One flank of a lifting carriage, facing the aisle. It guides a vertical arm and braces the carriage's foot. Datum: the arm's centre line (x, rearward) and the lower edge (z).
- Two guide blocks bear on it through a 3 mm spacer, 48 x 160 mm: M5 on 32 mm squares at x = 0, z = 140 and 241. Each brings up to 3 kN.
- Cross plates meet it inside at x = −105 to −90 and from x = 89, up to z = 281, with 6 mm pins at x = −98 and 95, z = 64 and 228.
- Inner corner bars, 28 x 140 mm, centred at z = 200, pull with 2 kN; M6 at x = −71 and 70, z = 164 and 236.
- Foot, reaching to x = 374: M6 from below at x = −70, 60, 130, 200 and 363; 6 mm pins at −40 and 165.
- Outside, no head stands proud; the rail's grease film must be visible.
- Yearly need: 200.

The wall needs thickness at the blocks and length at the foot, so I cut it from 20 mm S235 plate and mill the rear part down to a 12 mm gusset. Its top slopes at 39° to a toe 66 mm high.

A recess 54 mm wide and 10 mm deep, with counterbores in its floor, sinks the block screws. A 1 mm pocket inside holds the spacer, and 3.8 mm of steel stays under the heads. A slot 54 x 16 mm at the recess's lower end shows the rail.

Inside, 1 mm lands locate the cross plates, and the bar seats are cut to the same depth in the same position. The lower pins enter round holes; the upper ones enter upright slots, free by 1 mm each way, so pin spacing can't bind. Bar threads are blind, 8.5 mm deep, with 6 mm left beyond the drill points, so no joint shows outside. M6 threads in the gusset's lower edge keep 3 mm of steel each side.

CAD program (CadQuery, mm):

```python
"""Near wall, lying flat: y is the brief's z, and z runs outward from the inner face. The side blocks' screws lie in its recess. The slot shows the rail, so that its grease film can be checked."""

import math
import cadquery as cq

PITCH = {4: 0.7, 5: 0.8, 6: 1, 8: 1.25, 16: 2}
CLEAR = {4: 4.5, 5: 5.5, 6: 6.6, 8: 9, 10: 11}
COUNTERBORE = {4: 8, 5: 9.5, 6: 11, 8: 15}
DRILL_POINT = 118
DOWEL_GRIP = 0.02  # the hole that holds a dowel is reamed so much under
BLOCK_BOLTS, BLOCK_LOW, BLOCK_PITCH = 32, 39, 101
BLOCK_SEAT = 5.2  # depth of the counterbores in the walls
SPACER_W, SPACER_L, SPACER_R, SPACER_PLAY = 48, 160, 7, 0.4  # one strip under both side blocks
FRONT_BLOCKS = [BLOCK_LOW + k * BLOCK_PITCH for k in range(3)]
SIDE_BLOCKS = FRONT_BLOCKS[1:]
FRONT = -105
BACK = 101
TAIL = 374
WALL_H = 281
CROSS_T, REAR_T, SIDE_T, GUSSET_T = 15, 12, 20, 12  # front and rear wall, the latter under the drive, and the side walls
LAND, LAND_W = 1, 20  # milled wherever a plate stands on another
FRONT_LINE = FRONT + 7
REAR_LINE = BACK - REAR_T / 2
BAR_W, BAR_L, BAR_Z, BAR_PLAY, BAR_SEAT_R = 28, 140, 200, 0.6, 7  # it lies in a seat as deep as the lands, with its middle at that height
BAR_LINE = 19
BAR_SIDE_ZS = (-36, 36)
BAR_THREAD = 8.5  # blind, in the near and front wall
WALL_DOWEL, WALL_DOWEL_L, WALL_DOWEL_OUT, WALL_DOWEL_ZS, BASE_DOWEL_XS = 6, 16, 6, (64, 228), (-40, 165)
DOWEL_FLOAT, DOWEL_PLAY = 1, 0.02  # of two dowels, one stands in a reamed hole and one in a slot along their line, free by so much each way
SIDE_SCREW_XS = (-70, 60, 130, 200, 363)
FOOT_THREAD = 15
SLOPE_FROM, TOE = 109, 66
WINDOW = [(216, 17), (352, 17), (352, 57), (279, 117), (216, 117)]
CORNER_R = 5
RECESS_W, RECESS_Z, RECESS_DEEP, SLOT_H = 54, 64, 10, 16
RAISED_Z = 10  # above it the side walls keep their full thickness as far as the box reaches


def corners(width, height, x=0, y=0):
    """The four points of a rectangular hole pattern."""
    return [(x + i * width / 2, y + j * height / 2) for i, j in ((-1, -1), (1, -1), (1, 1), (-1, 1))]


def point_length(d):
    return d / 2 / math.tan(math.radians(DRILL_POINT / 2))


def blind_hole(d, depth, core, drilled):
    """The room of a reamed or tapped blind hole, over its deeper drilled one."""
    profile = [(0, 0), (0, -drilled - point_length(core)), (core / 2, -drilled), (core / 2, -depth), (d / 2, -depth), (d / 2, 0)]
    return cq.Workplane("XZ").polyline(profile).close().revolve(360, (0, 0), (0, 1))


def tapped(size, depth):
    return blind_hole(size, depth, size - PITCH[size], depth + 3 * PITCH[size])


def reamed(d, depth, beyond=1):
    return blind_hole(d, depth, round(d) - 0.2, depth + beyond)


def placed(tool, places):
    """A copy of the tool at each place."""
    return cq.Workplane().newObject([tool.val().moved(place) for place in places])


def rounded_pocket(width, height, radius, depth, places):
    """The room of round-cornered pockets, from the inner face outward."""
    return cq.Workplane().pushPoints(places).rect(width, height).extrude(depth).edges("|Z").fillet(radius)


DOWEL_IN, DOWEL_ROOM, DOWEL_BEYOND = WALL_DOWEL_L - WALL_DOWEL_OUT + 1, WALL_DOWEL_OUT + 1, 0.5

SIDE_HOLES = [p for z in SIDE_BLOCKS for p in corners(BLOCK_BOLTS, BLOCK_BOLTS, 0, z)]


def lower_edge(xs, middle):
    return [cq.Location((x, 0, middle), (90, 0, 0)) for x in xs]


SIDE_RIM = [(FRONT, 0), (TAIL, 0), (TAIL, TOE), (SLOPE_FROM, WALL_H), (FRONT, WALL_H)]
RAISED_RIM = [(FRONT, RAISED_Z), (BACK, RAISED_Z), (BACK, WALL_H), (FRONT, WALL_H)]
BAR_CORNERS = [(FRONT + CROSS_T, 1), (BACK - REAR_T, -1)]  # each cross wall's inner face, and the way into the box from it
SIDE_BAR_HOLES = [(x + way * BAR_LINE, BAR_Z + z) for x, way in BAR_CORNERS for z in BAR_SIDE_ZS]
WALL_DOWEL_HOLES, WALL_DOWEL_SLOTS = [[(x, z) for x in (FRONT_LINE, REAR_LINE)] for z in WALL_DOWEL_ZS]
SPACER_Z = sum(SIDE_BLOCKS) / 2


def on_lands(points):
    """Places on a side wall's lands, looking into the box."""
    return [cq.Location((x, y, LAND), (180, 0, 0)) for x, y in points]


def side_wall():
    """What both side walls share: gusset, window and lands. z = 0 is the inner face."""
    window = cq.Workplane().polyline(WINDOW).close().extrude(GUSSET_T).edges("|Z").fillet(CORNER_R)
    lands = cq.Workplane().pushPoints([(FRONT_LINE, WALL_H / 2), (REAR_LINE, WALL_H / 2)]).box(LAND_W, WALL_H, 2 * LAND)
    dowel_slots = (
        cq.Workplane("XY", origin=(0, 0, LAND))
        .pushPoints(WALL_DOWEL_SLOTS)
        .slot2D(2 * DOWEL_FLOAT + WALL_DOWEL + DOWEL_PLAY, WALL_DOWEL + DOWEL_PLAY, 90)
        .extrude(DOWEL_ROOM)
    )
    return (
        cq.Workplane()
        .polyline(SIDE_RIM).close().extrude(GUSSET_T)
        .union(cq.Workplane().polyline(RAISED_RIM).close().extrude(SIDE_T))
        .cut(window)
        .cut(lands)
        .cut(placed(reamed(WALL_DOWEL, DOWEL_ROOM, DOWEL_BEYOND), on_lands(WALL_DOWEL_HOLES)))
        .cut(dowel_slots)
        .cut(placed(tapped(6, FOOT_THREAD), lower_edge(SIDE_SCREW_XS, GUSSET_T / 2)))
    )


def bar_seats():
    """Each runs out in a land, and has its round corners beyond the bar."""
    places = [(x + way * BAR_W / 2, BAR_Z) for x, way in BAR_CORNERS]
    return rounded_pocket(BAR_W + 2 * BAR_SEAT_R, BAR_L + BAR_PLAY, BAR_SEAT_R, LAND, places)


sight_slot = rounded_pocket(RECESS_W, SLOT_H, CORNER_R / 2, SIDE_T, [(0, RECESS_Z + SLOT_H / 2)])
recess = cq.Workplane("XY", origin=(0, RECESS_Z + SLOT_H / 2, SIDE_T - RECESS_DEEP)).box(
    RECESS_W, WALL_H, RECESS_DEEP, centered=(True, False, False)
)
spacer_seat = rounded_pocket(
    SPACER_W + SPACER_PLAY, SPACER_L + SPACER_PLAY, SPACER_R + SPACER_PLAY / 2, LAND, [(0, SPACER_Z)]
)

wall = (
    side_wall()
    .cut(sight_slot)
    .cut(recess)
    .cut(spacer_seat)
    .cut(bar_seats())
    .copyWorkplane(cq.Workplane("XY", origin=(0, 0, SIDE_T - RECESS_DEEP)))
    .pushPoints(SIDE_HOLES)
    .cboreHole(CLEAR[5], COUNTERBORE[5], BLOCK_SEAT)
    .cut(placed(tapped(6, BAR_THREAD), on_lands(SIDE_BAR_HOLES)))
    .cut(placed(reamed(WALL_DOWEL - DOWEL_GRIP, DOWEL_IN, DOWEL_BEYOND), lower_edge(BASE_DOWEL_XS, GUSSET_T / 2)))
)

result = wall
```
